The bell is the rotating top of an outrunner motor. It joins magnet ring, shaft and propeller. Heights are from the motor's mounting foot, on the shaft axis.

- Magnet ring: 46 mm outside, 44 mm bore, upper end at 29 mm; bonded.
- Shaft: 3.992 mm, pressed in, reaching up into the propeller seat.
- Upper bearing: top face at 25 mm, inner ring 5.6 mm across. Nothing else there may be touched.
- Windings: between radii 10.5 and 18.5 mm, up to 26.8 mm.
- Propeller seat: underside at 34.5 mm, held by two M3 screws 6 mm each side of the axis, which reach down to 28.7 mm.
- A fan 3.5 mm high, bored 18.15 mm, sits under the seat and needs air from the windings.
- 24 N thrust, 0.54 N m, 7,000 rpm; 6,000 a year.

Runout matters most at 7,000 rpm, so the shaft bore and the spigot for the magnet ring are turned in one chucking. 7075-T6 gives strong M3 threads at low weight.

The bore is 3.97 mm, a 0.022 mm press on the shaft over 9.5 mm. Motor torque does not pass through it: it goes from ring to web to the two screws, 0.54 / 0.012 = 45 N each. The press carries the thrust.

An 18 mm hub rises to 34.5 mm, through the fan, so the propeller seat is clamped on metal and not on plastic. Underneath, a 5.5 mm boss touches only the bearing's inner ring. The 3.5 mm web starts at 27.5 mm, which clears the windings by 0.7 mm. Six 10 mm holes on a 15 mm radius let the air up to the fan.

The model, in CadQuery:

```python
"""Bell. Its hub rises through the fan, so that the blade seat is clamped on metal."""

from math import cos, radians, sin
import cadquery as cq


def polar(r, angle):
    return r * cos(radians(angle)), r * sin(radians(angle))


SIDES = (1, -1)
BASE_H = 25
BEARING_BORE = 4
BELL_D = 46
YOKE_BORE = 44
BELL_WEB, BELL_RIM, BELL_TOP = 27.5, 29, 31
BELL_VENTS, BELL_VENT_D = [polar(15, 30 + 60 * k) for k in range(6)], 10
BELL_BORE = BEARING_BORE - 0.03
FAN_H = 3.5
BELL_HUB = 18
SEAT_Z = BELL_TOP + FAN_H
SEAT_SCREW_X = 6


def drill(places, d, reach=100):
    """Holes square to the XY plane, as far as reach to both sides."""
    return cq.Workplane("XY").pushPoints(places).circle(d / 2).extrude(reach, both=True)


def spin(profile):
    """A profile of (radius, z) revolved about z."""
    return cq.Workplane("XZ").polyline(profile).close().revolve(360, (0, 0, 0), (0, 1, 0))


BELL_UNDERSIDE = [(2.75, BASE_H), (2.75, BASE_H + 0.5), (BELL_HUB / 2, BASE_H + 0.5), (BELL_HUB / 2, BELL_WEB), (YOKE_BORE / 2 - 0.32, BELL_WEB),
                  (YOKE_BORE / 2 - 0.02, BELL_WEB + 0.3), (YOKE_BORE / 2 - 0.02, BELL_RIM), (BELL_D / 2, BELL_RIM)]
BELL_CHAMFER = 1
SEAT_SCREWS = [(s * SEAT_SCREW_X, 0) for s in SIDES]

result = (
    spin(BELL_UNDERSIDE + [(BELL_D / 2, BELL_TOP - BELL_CHAMFER), (BELL_D / 2 - BELL_CHAMFER, BELL_TOP), (BELL_HUB / 2, BELL_TOP), (BELL_HUB / 2, SEAT_Z),
                           (BELL_BORE / 2, SEAT_Z), (BELL_BORE / 2, BASE_H)])
    .cut(drill(BELL_VENTS, BELL_VENT_D))
    .cut(drill(SEAT_SCREWS, 3))
)
```
